If a robot's shoulder runs past its range, this piece must stop the arm. Datum: the shoulder axis and the end face of the iron barrel round it.

A slot in the barrel's outside runs parallel to the axis. It is 25.1 mm wide, its floor is 106 mm from the axis, and it ends, open, 42 mm inboard of the end face. Ledges 5 mm high flank it and end 2 mm short of that face. Two M8 threads in the floor lie 13 and 32 mm inboard.

The arm's hub, radius 104 mm, turns just beyond the end face. Two lugs on it carry rubber pads, 12 mm high and centred 114 mm from the axis, that sweep past from 2.5 to 22.5 mm outboard. They strike from either side. The motor's peak of 1765 N m makes 15.5 kN at the pads; a crash at speed gives more. It must be replaceable. 400 a year.

A plain block that sits in the slot and sticks out over the hub does this job. It is sawn from bright flat bar, 25 × 15 mm: the bar's own width fits the slot with 0.05 mm on each side, so only the ends are cut and two holes drilled.

The ledges take the blow, and the two M8 screws only hold the block down. At 60 mm long it reaches 16 mm past the barrel's end and meets 13.5 mm of each pad's length. Its 15 mm height covers the pads' full 12 mm.

The force acts about 11 mm outside the ledges. At 15.5 kN the block bends by 15 500 × 11.3 / (15 × 25² / 6) = 112 MPa, about a third of what S355 yields at. The rest is reserve for a crash at speed, which has to be tested.

Both screw holes, ø9, lie between the ledges and not in the part that sticks out. The block is tumbled and blackened.

The model, in CadQuery:

```python
"""J2 stop block, for the shoulder.

x runs inboard from the block's outer end, which lies 16 mm outside the barrel's end face.
z runs outward from the slot's floor, 106 mm from the shoulder axis.
"""

import cadquery as cq

CLEAR = {3: 3.4, 4: 4.5, 5: 5.5, 6: 6.6, 8: 9, 10: 11, 12: 13.5, 14: 15.5}

length, width, height = 60, 25, 15
holes = (29, 48)

bar = (
    cq.Workplane("XY")
    .box(length, width, height, centered=(False, True, False))
    .faces(">Z")
    .workplane(origin=(0, 0, 0))
    .pushPoints([(u, 0) for u in holes])
    .hole(CLEAR[8])
)

result = bar
```
